Under the open beams of a drilling machine's bed, chips and coolant must be caught and led to an auger. This part fills one bay; there are ten per machine, 200 a year.

Taking the auger's axis as datum, the side members' inner faces stand at y ±785 with their tops at z 152 and their corners rounded by 10 mm. The beams' undersides are at z 172.5. Plate ribs, or at the bed's ends a rib and the end plate, close the bay, 591 mm apart. The ribs' openings show the trough wanted: the three lower faces of an octagon, 59.5 mm from the axis. Wear bars 4 mm thick will be tacked onto those faces later.

Flushing jets help from both sides. The joints must hold coolant, and hot steel chips slide over the surface all day.

One folded sheet covers the bay from side to side, so the only joints are round its edge, where it is seal-welded. I use 3 mm S235: it welds easily to the frame, and laser and brake need no tooling for 200 a year.

The outer edges sit at z 142, 10 mm below the side members' tops. The rounded corners begin there, so this is the highest place where the edge still meets a flat face for the weld. From there each wing falls 167 mm over 724, a slope of 13 degrees. That alone won't move every wet chip, so the jets matter.

Four bends form the trough: one where each wing meets a 45 degree face, and one at each side of the flat floor. The sheet's thickness lies outside the octagon, so its inner surface runs flush with the rib openings. A sheet that filled the bay would have no play on any side, and wouldn't drop in between plates that are already welded. So the length is 589 mm, 2 mm less than the bay. The upper edge stops 1.7 mm short of each side member, because the square-cut sheet's lower corner reaches 0.7 mm further out. That leaves 1 mm all round, which the seal weld bridges.

CAD program (build123d, mm):

```python
"""Chip pan."""

import math
from build123d import *

BED_SIDE = 885
SIDE_W = 100
BED_INSIDE = BED_SIDE - SIDE_W
RIB_T = 10
RIB_PITCH = 601
PIPE_D = 127
PIPE_WALL = 4
TROUGH_R = PIPE_D / 2 - PIPE_WALL
PAN_EDGE = 142
THICK = 3
PLAY = 1  # on every side, to drop in between welded plates; the seal weld bridges it
Z = Vector(0, 0, 1)


def outline(points, plane=Plane.XY):
    """A sketch of one polygon; a third number rounds that corner."""
    with BuildSketch(plane) as sketch:
        Polygon(*[p[:2] for p in points], align=None)
        for p in points:
            if len(p) == 3:
                fillet(sketch.vertices().sort_by_distance((p[0], p[1], 0))[0], p[2])
    return sketch.sketch


def prism(points, depth, plane=Plane.XY, mode=Mode.ADD):
    """A polygon, extruded along its plane's normal."""
    extrude(outline(points, plane), depth, dir=plane.z_dir, mode=mode)


def mirrored(half):
    """A polygon that is symmetric about its second axis."""
    return [*half, *[(-p[0], *p[1:]) for p in reversed(half)]]


def folded(line, t, length, plane):
    """Sheet that is folded along a line of points, with the metal on the line's left and an inside radius of one thickness."""
    points = [Vector(*p) for p in line]
    ways = [(b - a).normalized() for a, b in zip(points, points[1:])]
    right, left = [], []
    for p, before, after in zip(points, [ways[0], *ways], [*ways, ways[-1]]):
        q = p + Z.cross(before + after) * (t / (1 + before.dot(after)))
        turn = before.cross(after).Z
        radii = ((), ()) if abs(turn) < 1e-9 else ((2 * t,), (t,)) if turn > 0 else ((t,), (2 * t,))
        right.append((p.X, p.Y, *radii[0]))
        left.append((q.X, q.Y, *radii[1]))
    prism(right + left[::-1], length, plane)


def trough():
    """One half of the trough, from its floor up: three faces of an octagon about the auger."""
    flat = TROUGH_R * math.tan(math.radians(22.5))
    return [(flat, -TROUGH_R), (TROUGH_R, -flat)]


with BuildPart() as part:
    folded(mirrored([(BED_INSIDE - 0.7 - PLAY, PAN_EDGE), *trough()[::-1]]), THICK, RIB_PITCH - RIB_T - 2 * PLAY, Plane.YZ.offset(PLAY))

result = part.part
```
